This is the wet housing of a small centrifugal pump on a spraying drone, 8 L/min of crop chemicals at up to 1.4 bar. The pump must unplug by hand. z runs along its axis, away from the manifold; y points to the tank.

- Manifold port: bore 24 mm up to z = 26, 25.2 mm from z = 28 to its face at 35.5. A wire fork, 2.5 mm thick with legs 21 mm apart, locks it at z = 30, through slots in the port. A 20.5 x 2 mm O-ring on the pump's spigot seals in the 24 mm bore.
- A tongue on the manifold, 21 mm wide and 28 mm from the axis on the tank's side, sets the angle.
- Impeller: 40 mm across, from z = 40 to 51, on a 4 mm spindle that ends at z = 44, with a thrust collar at 46.8.
- The pump's other half closes at z = 56: a 40.8 mm spigot with a 2 mm O-ring, and four M3 screws 29 mm from the axis at 60°, 120°, 240° and 300°.
- Outlet: a hose of 7 mm bore, leaving along +x, which is aft, at y = 16, z = 48.
- 20,000 a year.

Chemicals rule out most metals, and the shape has ports in two directions, so I mould it in glass-filled polypropylene with one side core for the outlet.

The impeller turns in a plain round chamber of 44 mm, with 2 mm of room round it. A spiral would pump somewhat better, but a round chamber can also guide the O-ring: its mouth opens at 20° over 1.8 mm, so the ring isn't cut as the other half goes in. With 4 mm of wall, 1.4 bar stresses its round side below 1 MPa. The flat floor round the inlet is only 3 mm thick and bends, so it sees most: 0.75 × 0.14 × (21.6² − 12²) / 3², or about 4 MPa, still under a tenth of the material's strength.

A two-armed spider in the inlet carries the spindle's end and stops 0.3 mm short of the collar, so the spindle isn't squeezed.

The inlet spigot needs two grooves, one for its own O-ring and one for the wire fork. They would lock the part in the mould, so the spigot is moulded with stock and then turned and grooved. Two of the four screw ears stand either side of the manifold's tongue and so set the angle.

CAD program (FreeCAD, mm):

```python
"""Pump casing left."""

import FreeCAD as App
import Part
from FreeCAD import Vector
from math import cos, radians, sin, tan

DRAFT = 1
LEAST_DRAFT = 0.55
PORT_Z = 35.5
PORT_D = 32
PORT_BORE = 24
PORT_MOUTH = 25.2  # wider than the O-ring, which so passes the clip's slots untouched
PORT_RING = (23, 2.7, 20.8)
PORT_CLIP = (30, 2.7, 21)
VOLUTE_Z, VOLUTE_D, CASING_D, CASING_TOP, SPOUT_Y, SPOUT_L = 48, 44, 52, 56, 16, 46
SPINDLE_D = 4
SPINDLE_COLLAR = 46.8
SPINDLE_PLAY = 0.3  # between the spindle's collar and the casing's spider
LEAD_IN = 1.8
LEAD_ANGLE = 20
PUMP_SCREWS = [(29 * cos(radians(a)), 29 * sin(radians(a))) for a in (60, 120, 240, 300)]
BARB_D = 9


def slope(length, angle=DRAFT):
    return length * tan(radians(angle))


def outline(points, radii):
    """A closed wire through the points, each corner rounded by its radius."""
    corners = []
    for k, (p, radius) in enumerate(zip(points, radii)):
        if not radius:
            corners.append((p, None, p))
            continue
        u = (points[k - 1] - p).normalize()
        v = (points[(k + 1) % len(points)] - p).normalize()
        half = u.getAngle(v) / 2
        reach = radius / tan(half)
        middle = p + (u + v).normalize() * (radius / sin(half) - radius)
        corners.append((p + u * reach, middle, p + v * reach))
    edges = []
    for k, (start, middle, end) in enumerate(corners):
        edges.append(Part.LineSegment(corners[k - 1][2], start).toShape())
        if middle is not None:
            edges.append(Part.Arc(start, middle, end).toShape())
    return Part.Wire(edges)


def turned(profile, at=App.Placement()):
    """A profile of (r, z) revolved about z; a third number rounds that corner."""
    points = [Vector(p[0], 0, p[1]) for p in profile]
    radii = [p[2] if len(p) == 3 else 0 for p in profile]
    feature = Part.Face(outline(points, radii)).revolve(Vector(0, 0, 0), Vector(0, 0, 1), 360)
    return feature.transformed(at.toMatrix())


def rod(d, z0, z1, bore):
    outer = Part.makeCylinder(d / 2, z1 - z0, Vector(0, 0, z0))
    return outer.cut(Part.makeCylinder(bore / 2, z1 - z0, Vector(0, 0, z0)))


def post(d, z0, z1, at=App.Placement(), draft=DRAFT):
    """A boss or core pin, d across at z0, that narrows toward z1."""
    height = abs(z1 - z0)
    feature = Part.makeCone(d / 2, d / 2 - slope(height, draft), height, Vector(0, 0, z0), Vector(0, 0, 1 if z1 > z0 else -1))
    return feature.transformed(at.toMatrix())


def posts(d, z0, z1, spots, draft=DRAFT):
    return [post(d, z0, z1, App.Placement(Vector(x, y, 0), App.Rotation()), draft) for x, y in spots]


def oblong(length, width, x=0):
    return [(x + sx * length / 2, sy * width / 2) for sx, sy in ((-1, -1), (1, -1), (1, 1), (-1, 1))]


def edges_at(body, z):
    """The edges that lie wholly at that level."""
    return [e for e in body.Edges
            if abs(e.CenterOfMass.z - z) < 0.001 and all(abs(v.Z - z) < 0.001 for v in e.Vertexes)]


def pad(length, width, z0, z1, radius=0, x=0, at=App.Placement()):
    """An oblong with round corners, drawn from z0 to z1 with draft."""
    sections = []
    for z in (z0, z1):
        inset = slope(abs(z - z0))
        corners = oblong(length - 2 * inset, width - 2 * inset, x)
        sections.append(outline([Vector(px, py, z) for px, py in corners], [radius] * 4))
    return Part.makeLoft(sections, True, True).transformed(at.toMatrix())


INLET_Z, CASING_FOOT, INLET_D, INLET_COLLAR = PORT_Z - 16, PORT_Z + 0.1, PORT_BORE - 0.1, PORT_MOUTH - 0.05


def spout_place(side):
    """z runs out along the pump's outlet, aft."""
    return App.Placement(Vector(0, SPOUT_Y, VOLUTE_Z), App.Rotation(Vector(0, 1, 0), side * 90))


def spout_core(side):
    return post(7, SPOUT_L + 30, 6, spout_place(side), 0.5)


side = 1
machined = True

r, room, stock = CASING_D / 2, VOLUTE_D / 2, 0 if machined else 0.2
mouth, spider = room + slope(LEAD_IN, LEAD_ANGLE), SPINDLE_COLLAR - SPINDLE_PLAY

casing = turned([(0, INLET_Z), (INLET_D / 2 - 0.6, INLET_Z), (INLET_D / 2 + stock, INLET_Z + 0.6 + stock), (INLET_D / 2 + 2 * stock, PORT_CLIP[0] - 0.5),
                 (INLET_COLLAR / 2 + stock, PORT_CLIP[0] + 0.5), (INLET_COLLAR / 2 + 1.5 * stock, CASING_FOOT), (r - 1, CASING_FOOT, 2), (r, VOLUTE_Z), (r - 0.2, CASING_TOP), (0, CASING_TOP)])
ears = []
for x, y in PUMP_SCREWS:
    ear = App.Placement(Vector(x, y, 0), App.Rotation(Vector(1, 0, 0), Vector(x, y, 0)))
    ears.append(pad(11, 8, VOLUTE_Z, CASING_TOP, 3, -1.5, ear))
spout = turned([(0, 0), (5.5, 0), (5.5, SPOUT_L - 14), (BARB_D / 2, SPOUT_L - 13), (BARB_D / 2, SPOUT_L - 5), (5, SPOUT_L - 4.8),
                (4.2, SPOUT_L), (0, SPOUT_L)], spout_place(side))
casing = casing.multiFuse(ears + [spout]).removeSplitter()

casing = casing.cut(turned([(0, INLET_Z), (7.8, INLET_Z), (8, CASING_FOOT + 3), (room - 0.4, CASING_FOOT + 3, 1),
                            (room, CASING_TOP - LEAD_IN, 1), (mouth, CASING_TOP), (0, CASING_TOP)]))
centre = Part.Vertex(0, 0, CASING_TOP)
rim = min(edges_at(casing, CASING_TOP), key=lambda e: e.distToShape(centre)[0])
casing = casing.makeFillet(0.2, [rim])

# the spider that carries the spindle's other end
casing = casing.multiFuse([pad(2, 17, INLET_Z, CASING_FOOT), post(8.2, INLET_Z, spider)]).removeSplitter()
casing = casing.cut(post(SPINDLE_D + 0.25, spider, INLET_Z, draft=LEAST_DRAFT))

for core in [spout_core(side)] + posts(3.6, CASING_TOP, VOLUTE_Z, PUMP_SCREWS, 0.6):
    casing = casing.cut(core)
if machined:
    for z, width, root in (PORT_RING, PORT_CLIP):
        casing = casing.cut(rod(PORT_D, z - width / 2, z + width / 2, root))

result = casing
Part.show(result)
```
